On a rubber-tracked carrier, the rear wheel of each belt sits in a yoke that slides to tension the belt. This part guides the yoke's tail. Lengths run forward from the wheel's axle in its normal position, heights from the axle.

- The tail is a 50 mm square steel tube on the axle's level. Its tip is 307 mm forward.
- The tail must be able to move 35 mm forward for a new belt and 15 mm back for wear.
- The yoke's back plate ends 78 mm forward and moves with the tail.
- A tension screw in a 16 mm thick end block, at the guide's front, pushes on the tip with up to 2 kN.
- An M10 screw from above locks the tail; its weld nut has a 12.3 mm pilot.
- Two support plates, 50 mm long and centred 189 and 318 mm forward, have their tops 29 mm below the axle.
- At their lowest over this part, the belt's horns pass 51 mm above the axle.
- Mud; 240 a year.

A square tail needs a square socket, and stock tube gives one once the weld bead along its inside is gone. A 60 x 60 x 4 tube in S235 is 52 mm inside, so the 50 mm tail slides with 2 mm of play. The tail rests on the tube's floor, and that 4 mm wall makes up exactly the height from the support plates to the tail. The bead can stand 1 mm high or more, enough to lift the tail or jam it: buy the tube with the bead removed, or grind it flush before the end block is welded on.

The tube is 185 mm long, from 159 to 344 mm forward. It holds 148 mm of the tail and leaves 37 mm ahead of the tip for fitting a new belt. The yoke's back plate still stays clear of its rear end then.

A 12.5 mm hole in the top wall, 55 mm from the rear end, locates the weld nut's pilot. The locking screw presses the tail onto the floor and takes out the upright play. Sideways the 2 mm stay, and only friction holds the tail: over 148 mm it can sit 0.8 degrees askew, so set the wheel straight before locking. The top is 31 mm above the axle, well under the horns.

The part in OpenSCAD (millimetres):

```openscad
// Idler guide: the tube round the yoke's tail.
//
// z runs forward from its rear end, 159 mm ahead of the wheel's axle; y runs up from the tube's middle, 1 mm above the axle.

$fn = 96;
eps = 0.01;

guide_tube = [60, 60, 4];
guide_length = 185;
guide_clamp_at = 55;
guide_clamp_hole = 12.5;

module rounded_rectangle(w, h, r) {
    offset(r = r)
        square([w - 2 * r, h - 2 * r], center = true);
}

// A cold-formed tube: its outside corners have twice the wall as radius.
module tube_section(size) {
    w = size[0];
    h = size[1];
    wall = size[2];
    difference() {
        rounded_rectangle(w, h, 2 * wall);
        rounded_rectangle(w - 2 * wall, h - 2 * wall, wall);
    }
}

module guide() {
    difference() {
        linear_extrude(height = guide_length)
            tube_section(guide_tube);
        translate([0, guide_tube[1] / 2, guide_clamp_at])
            rotate([-90, 0, 0])
                translate([0, 0, -2 * guide_tube[2]])
                    cylinder(d = guide_clamp_hole, h = 2 * guide_tube[2] + eps);
    }
}

guide();
```
